- What it does: leads the wires through the middle of a robot's wrist joint, and turns a code disc with the joint's output.
- Datum: its end in the output flange, z = 0. The flange's Ø9 bore holds it up to z = 15.7, and an M3 set screw presses on it at z = 3.
- The hollow motor shaft, bore Ø11.5, spins round it at up to 3000 rpm. A lip seal in this shaft runs on it from z = 39.2 to 42.2, on Ø9.
- Ball bearing 9 x 14 x 4.5 from z = 85.9 to 90.4.
- Code disc: 1 mm thick, bore 8.06, on the last millimetre up to z = 91.7.
- Inside: three loose wires with Ø2.6 plugs, in a plastic liner 0.5 mm thick that needs 6 mm clear.
- It must draw out towards the disc for service.
- 30 a year.

The wires want a wide bore and the motor shaft a slim outside, so the wall can only be thin. A Ø7 bore takes the liner with its 6 mm clear, and Ø9 outside leaves 1 mm of wall. Stainless 304 is stiff enough for that and doesn't rust under the seal.

I turn it from bar and grind the outside to 8.99 mm, all but the last millimetre. The seal's lip passes it at π x 9 x 50 = 1.4 m/s and would wear on a turned surface. The same diameter slides in the flange and the bearing, so nothing stops the tube on its way out.

The last millimetre steps down to Ø8. The code disc is bonded there against the shoulder, just above the bearing, so it runs true.

At z = 3 a flat, 0.3 mm deep and 4 long, takes the set screw. It fixes the disc's angle, and a burr from the screw can't jam the tube in its bore.

The model, in CadQuery:

```python
"""Small cable tube. Here z counts from the joint's origin: the end in the flange, z = 0 in the brief, lies at z = -57.2, and the disc's end at 34.5."""

import cadquery as cq

SEAT = 0.005


class SMALL:
    seam = -47.7
    pilot_h = 2.5
    nut = (29.5, 33.5)
    tube_r = 4.5
    tube_bore = 3.5


DISC_T = 1


class STUB:  # of the output flange; it holds the cable tube
    length = 8
    flat = 0.3
    flat_l = 4


def stub_end(j):
    return j.seam - j.pilot_h - STUB.length


def tube_foot(j):
    return stub_end(j) + 1


def tube_screw_z(j):
    return stub_end(j) + STUB.length / 2


def cable_tube_lines(j):
    """Its outside is ground."""
    foot, top, r = tube_foot(j), j.nut[1] + DISC_T, j.tube_r - SEAT
    return [
        (j.tube_bore, foot), (r - 0.4, foot), (r, foot + 0.4),
        (r, j.nut[1] - 0.2), (r - 0.2, j.nut[1]), (j.tube_r - 0.5, j.nut[1]),
        (j.tube_r - 0.5, top), (j.tube_bore + 0.2, top), (j.tube_bore, top - 0.2),
    ]


j = SMALL

z = tube_screw_z(j)
piece = cq.Workplane("XZ").polyline(cable_tube_lines(j)).close().revolve(360, (0, 0), (0, 1))
flat = (
    cq.Workplane("XY", origin=(j.tube_r - STUB.flat, 0, z))
    .box(STUB.flat, 2 * j.tube_r, STUB.flat_l, centered=(False, True, True))
)

result = piece.cut(flat)
```
